- Job: holds a hydraulic shock absorber under the deck of a pallet wrapping robot. The absorber catches the steering arm just before the end of its swing.
- Deck: flat steel plate, 10 mm thick. Its underside is the datum.
- Absorber: body threaded M25 x 1.5 over 100 mm, axis level and 20 mm below the datum. It is held by two locknuts, 30 mm across flats and 8 mm thick, one on each side of this part.
- Load: the arm brings 48 J, absorbed in 24 mm. That is 2.0 kN on average along the axis; allow 4 kN at peak.
- Dry indoor use.
- 300 a year.

The absorber pushes along its axis, 20 mm below the deck, so this part is a short cantilever that bends across its thickness. I use a flat S235 plate, laser-cut and welded to the deck along its top edge.

It is 50 mm wide and 8 thick. At the weld, 4,000 N x 20 mm over 50 x 8² / 6 = 533 mm³ gives 150 MPa, below the steel's 235. At 6 mm thick it would be 267 MPa and yield.

A square top edge would leave no room for an ordinary 5 mm fillet: the nuts' corners turn 17.3 mm from the axis, only 2.7 mm below the deck. So the top edge is ground to a 45° bevel on both faces, 3.5 mm deep, which leaves a 1 mm land. It is then welded through its full thickness, as the sum above assumes. The filled bevel reaches 3.5 mm down each face, behind the nuts' corners, so where the nuts turn the weld is ground flush with the plate from 2 mm below the deck downward.

The hole is 25.5 mm, so the threaded body slides through and the nuts set its position. The plate ends 25 mm below the axis, which leaves 12 mm of steel beside and under the hole. The lower corners are rounded to 12 mm. Apart from grinding that bevel, nothing needs folding or machining.

The model, in build123d:

```python
"""Damper lug, drawn lying flat: z runs through its thickness, along the absorber's axis, and +y points up to the deck.
The origin is on that axis, so the deck's underside is at y = 20."""

import math
from build123d import *

O = Vector(0, 0, 0)
CUT = Mode.SUBTRACT
DECK_T = 10
POCKET_Z = 218
DECK_Z = POCKET_Z - DECK_T
DAMPER_D = 25
DAMPER_Z = 188
DAMPER_LUG = (30, 8)


def level(z):
    return Plane.XY.offset(z)


def outline(points, plane=Plane.XY):
    """A sketch of corners (u, v) or (u, v, radius)."""
    corners = []
    for before, p, after in zip([points[-1], *points], points, [*points[1:], points[0]]):
        at, radius = Vector(p[0], p[1]), p[2] if len(p) > 2 else 0
        a, b = ((Vector(q[0], q[1]) - at).normalized() for q in (before, after))
        half = math.radians(a.get_angle(b)) / 2
        corners.append([at + a * (radius / math.tan(half)), at + (a + b).normalized() * (radius / math.sin(half) - radius), at + b * (radius / math.tan(half))] if radius else [at])
    with BuildSketch(plane) as sketch:
        with BuildLine():
            for corner, following in zip(corners, corners[1:] + corners[:1]):
                if len(corner) == 3:
                    ThreePointArc(*corner)
                if (following[0] - corner[-1]).length > 1e-6:
                    Line(corner[-1], following[0])
        make_face()
    return sketch.sketch


def prism(plane, points, depth, mode=Mode.ADD):
    extrude(outline(points, plane), amount=depth, dir=plane.z_dir, mode=mode)


def rounds(plane, spots, d, depth, mode=Mode.ADD):
    with BuildSketch(plane) as sketch:
        with Locations(*[tuple(spot)[:2] for spot in spots]):
            Circle(d / 2)
    extrude(sketch.sketch, amount=depth, dir=plane.z_dir, mode=mode)


def disc(d, z0, z1, mode=Mode.ADD):
    rounds(level(z0), [O], d, z1 - z0, mode)


with BuildPart() as lug:
    prism(level(0), [(-25, DECK_Z - DAMPER_Z), (-25, -25, 12), (25, -25, 12), (25, DECK_Z - DAMPER_Z)], DAMPER_LUG[1])
    disc(DAMPER_D + 0.5, 0, DAMPER_LUG[1], CUT)
    chamfer(lug.edges().filter_by(Axis.X).group_by(Axis.Y)[-1], 3.5)  # the top edge, for a weld through the full thickness that clears the nuts

result = lug.part
```
